- The middle layer of a flat worm gearbox that pans a tool. It spaces two side plates, encloses the greased gears and guides the gearbox onto its support.
- Datum: wheel axis; x ahead, z toward the worm.
- Side plates: on both faces, 38 mm apart, with flange sealant under them. Each has M4 holes for this part at (−33, −22) and (38.5, 12).
- Wheel: 64.5 mm across its teeth.
- Worm: along x at z = 40. It runs in two blocks 33.9 mm high and as wide as the gap between the plates, at x = ±22 to ±37. The plates hold the blocks and take the gear forces.
- Motor: sealed, 32.4 mm square, on the worm's line behind x = −37.
- Support: a 37.9 mm square bar on the x axis, coming from behind and ending at x = −46. The plates are bolted to it.
- Outdoors. 100 a year.

The plates and blocks carry the gear forces, so this frame needs only thin walls: it spaces, seals and guides. All its openings run straight through its 38 mm, so it is milled from 6061-T6 plate in one direction and then tapped from both faces.

A 68 mm bore clears the wheel by 1.75 mm. A chamber 34 mm high takes the worm and its blocks. The motor is sealed and needs no cover, so the chamber is left open behind and the rear block closes it. The block alone does not keep water out, as 0.05 mm stays open above and below it. So its top and bottom are wiped free of grease and coated with the same flange sealant as the plates, just before the frame slides over it, and the sealant fills both gaps. Behind x = −42 the frame drops to z = 23, just under the motor's edge at 23.8. That saves the metal a full-length box would need.

The support's socket is 38 mm high for the 37.9 mm bar, with a flared mouth so that it starts easily. About 7 mm of metal parts it from the wheel's bore and keeps the grease in. The outer walls are 3 mm at their thinnest.

The part in CadQuery (millimetres):

```python
"""Turret frame. Houses only worm and wheel: a worm block, set in flange sealant, closes it, and the sealed motor stands free behind."""

import math
import cadquery as cq

TUBE_D = 38
BOX_HALF = TUBE_D / 2
BOX_TOP = 62
BOX_TAIL = -161
TUBE_END_X = -46
BOX_EAVE = BOX_HALF + 1
WORM_Z = 40
WORM_WHEEL_D = 60
CHAMBER_H = 34
WORM_MODULE = 1.5
WORM_WHEEL_TIP = WORM_WHEEL_D + 3 * WORM_MODULE
TURRET_MOUTH = -92
TURRET_SCREWS = [(-33, -22), (38.5, 12)]
TURRET_WAIST = WORM_Z - CHAMBER_H / 2
TURRET_OUTLINE = [(44, BOX_TOP, 8), (-42, BOX_TOP, 2), (-42, TURRET_WAIST, 6.5), (TURRET_MOUTH, TURRET_WAIST, 1), (TURRET_MOUTH, -25, 2), (-50, -25, 20), (-20, -39, 25), (44, -39, 38)]
PITCH = {4: 0.7}  # ISO 261


def outline(corners):
    """A closed XZ wire through corners (x, z, radius)."""
    spots = [cq.Vector(x, z) for x, z, _ in corners]
    wire = cq.Workplane("XZ")
    for k, (here, corner) in enumerate(zip(spots, corners)):
        r = corner[2]
        back = (spots[k - 1] - here).normalized()
        ahead = (spots[(k + 1) % len(spots)] - here).normalized()
        half = math.acos(back.dot(ahead)) / 2
        start = here + back * (r / math.tan(half))
        wire = wire.lineTo(start.x, start.y) if k else wire.moveTo(start.x, start.y)
        if r:
            middle = here + (back + ahead).normalized() * (r / math.sin(half) - r)
            end = here + ahead * (r / math.tan(half))
            wire = wire.threePointArc((middle.x, middle.y), (end.x, end.y))
    return wire.close()


def tapped_blind(spots, m, depth):
    """Blind taps from the +y side; the core runs two pitches deeper."""
    side = cq.Workplane("XZ", origin=(0, BOX_HALF, 0)).pushPoints(spots)
    thread = side.circle(m / 2).extrude(depth)
    core = side.circle((m - PITCH[m]) / 2).extrude(depth + 2 * PITCH[m])
    return thread.union(core)


socket = [(BOX_TAIL, BOX_EAVE, 0), (TURRET_MOUTH, BOX_EAVE, 10), (TURRET_MOUTH + 3, BOX_HALF, 0), (TUBE_END_X + 5, BOX_HALF, 4.5)]
socket += [(x, -z, r) for x, z, r in reversed(socket)]

chamber = (
    cq.Workplane("XZ")
    .center((-151 + 41) / 2, WORM_Z)
    .rect(41 + 151, CHAMBER_H)
    .extrude(BOX_HALF, both=True)
    .edges("|Y")
    .fillet(4.5)
)
wheel_room = cq.Workplane("XZ").circle((WORM_WHEEL_TIP + 3.5) / 2).extrude(BOX_HALF, both=True)
screws = tapped_blind(TURRET_SCREWS, 4, 8)

frame = (
    outline(TURRET_OUTLINE)
    .extrude(BOX_HALF, both=True)
    .cut(chamber)
    .cut(wheel_room)
    .cut(outline(socket).extrude(BOX_HALF, both=True))
    .cut(screws)
    .cut(screws.mirror("XZ"))
)

result = frame
```
